Housing of a guitar pedal, used indoors; everything mounts in it. Datum: centre of its open underside, x right, y away from the player, z up.

Through the top: M7 pots at (±18.5, 33) and (0, 12.5); M5 toggles at (±21, 9); a 5 mm lamp at (0, 45); an M12 footswitch at (0, -21), reaching 23 mm below the top's inside. The toggles' 5.6 mm bushings also pass a 0.4 mm washer, a 2 mm faceplate (54.5 x 105 mm) and a 1.6 mm nut.

Through the sides, at z 15: 9.525 mm audio sockets at y -5, left and right; an M8 power socket at y -21.5, right.

The lid's M3 screws, at (±25, ±51), enter 6 mm.

A foot puts 400 N on the footswitch. Limits: 68 x 125 x 32 mm, 100 g. It must screen out hum. 3,000 a year.

Screening calls for metal, and 100 g rules out zinc: the 31 cm³ this shape needs weighs 84 g in aluminium and about 210 g in zinc. At 3,000 a year I die cast it in A380 and brush it.

The box is 60 x 112 x 27 mm with 2 mm walls, so 25 mm inside takes the footswitch. The sides, inside and out, have 2 degrees of draft toward the open side. The holes are drilled after casting, which keeps the die free of slides.

The toggles' washer, faceplate and nut use 4 mm of a 5.6 mm bushing, leaving 1.6 mm for metal. I spot-face the top 0.8 mm deep from inside at those two places. That leaves 1.2 mm of metal and 0.4 mm of spare thread, and the rest of the top keeps its full thickness for the foot.

Corner posts leave 1.5 mm of metal round each M3 thread, tapped 7.5 mm deep for the 6 mm of screw.

CAD program (CadQuery, mm):

```python
"""Body."""

import cadquery as cq

WIDTH, LENGTH, CORNER_R = 60, 112, 5
BODY_H = 27
DRAFT = 2
TOP_R = 1.5
WALL, POST_R, BLEND_R, ROOT_R = 2, 3, 2.8, 0.8
SPOT_D, SPOT_H = 10.5, 0.8  # spot faces inside the top leave the toggles thread to spare
TAP_D, TAP_DRILL, TAP_DEPTH, DRILL_DEPTH = 3, 2.5, 7.5, 9  # M3
POTS = {"Volume": (-18.5, 33, -1), "Tone": (0, 12.5, 1), "Drive": (18.5, 33, -1)}  # x, y, the legs' way along y
TOGGLES = {"Boost": (-21, 9, 1), "Mode": (21, 9, -1)}  # x, y, lever toward (1) or from (-1) the player
TOGGLES_AT = [at[:2] for at in TOGGLES.values()]
LAMP_AT, STOMP_AT = (0, 45), (0, -21)
JACK_Y, POWER_Y, SOCKET_H = -5, -21.5, 15  # SOCKET_H: the sockets' axes above the seam
CORNERS = [(-1, -1), (1, -1), (1, 1), (-1, 1)]
SCREWS = [(i * (WIDTH / 2 - CORNER_R), j * (LENGTH / 2 - CORNER_R)) for i, j in CORNERS]
PANEL_HOLES = [  # places, diameter in the body, diameter in the faceplate
    (TOGGLES_AT, 5.4, 5.3),
    ([LAMP_AT], 5.4, 6),
    ([at[:2] for at in POTS.values()], 7.5, 13),  # the pots' nuts clamp the metal, inside the faceplate's holes
    ([STOMP_AT], 12.2, 12.5),
]
JACK_HOLE, POWER_HOLE = 9.8, 8.2


def room(height, taper, edge_r):
    # The drafted space inside the walls and corner posts, from the seam upward
    post = 2 * (CORNER_R + POST_R)
    outline = (
        cq.Sketch()
        .rect(WIDTH - 2 * WALL, LENGTH - 2 * WALL)
        .push([(i * WIDTH / 2, j * LENGTH / 2) for i, j in CORNERS])
        .rect(post, post, mode="s")
        .reset()
        .vertices("not (<X or >X or <Y or >Y)")
        .fillet(POST_R)
        .reset()
        .vertices("<X or >X or <Y or >Y")
        .fillet(BLEND_R)
        .reset()
    )
    return (
        cq.Workplane("XY")
        .placeSketch(outline)
        .extrude(height, taper=taper)
        .faces(">Z")
        .edges()
        .fillet(edge_r)
    )


def body_casting():
    outline = cq.Sketch().rect(WIDTH, LENGTH).vertices().fillet(CORNER_R).reset()
    return (
        cq.Workplane("XY")
        .placeSketch(outline)
        .extrude(BODY_H, taper=DRAFT)
        .faces(">Z")
        .edges()
        .fillet(TOP_R)
        .cut(room(BODY_H - WALL, DRAFT, ROOT_R))
    )


body = body_casting()
top = cq.Workplane("XY", origin=(0, 0, BODY_H))
for places, d, _ in PANEL_HOLES:
    body = body.copyWorkplane(top).pushPoints(places).hole(d, WALL)
body = (
    body.copyWorkplane(cq.Workplane("XY", origin=(0, 0, BODY_H - WALL)))
    .pushPoints(TOGGLES_AT)
    .circle(SPOT_D / 2)
    .cutBlind(SPOT_H)
)
for side, y, d in ((1, JACK_Y, JACK_HOLE), (-1, JACK_Y, JACK_HOLE), (1, POWER_Y, POWER_HOLE)):
    socket = cq.Plane(origin=(side * WIDTH / 2, y, SOCKET_H), xDir=(0, 1, 0), normal=(side, 0, 0))
    body = body.copyWorkplane(cq.Workplane(socket)).hole(d, 2 * WALL)
for d, depth in ((TAP_D, TAP_DEPTH), (TAP_DRILL, DRILL_DEPTH)):
    body = body.copyWorkplane(cq.Workplane("XY")).pushPoints(SCREWS).circle(d / 2).cutBlind(depth)

result = body
```
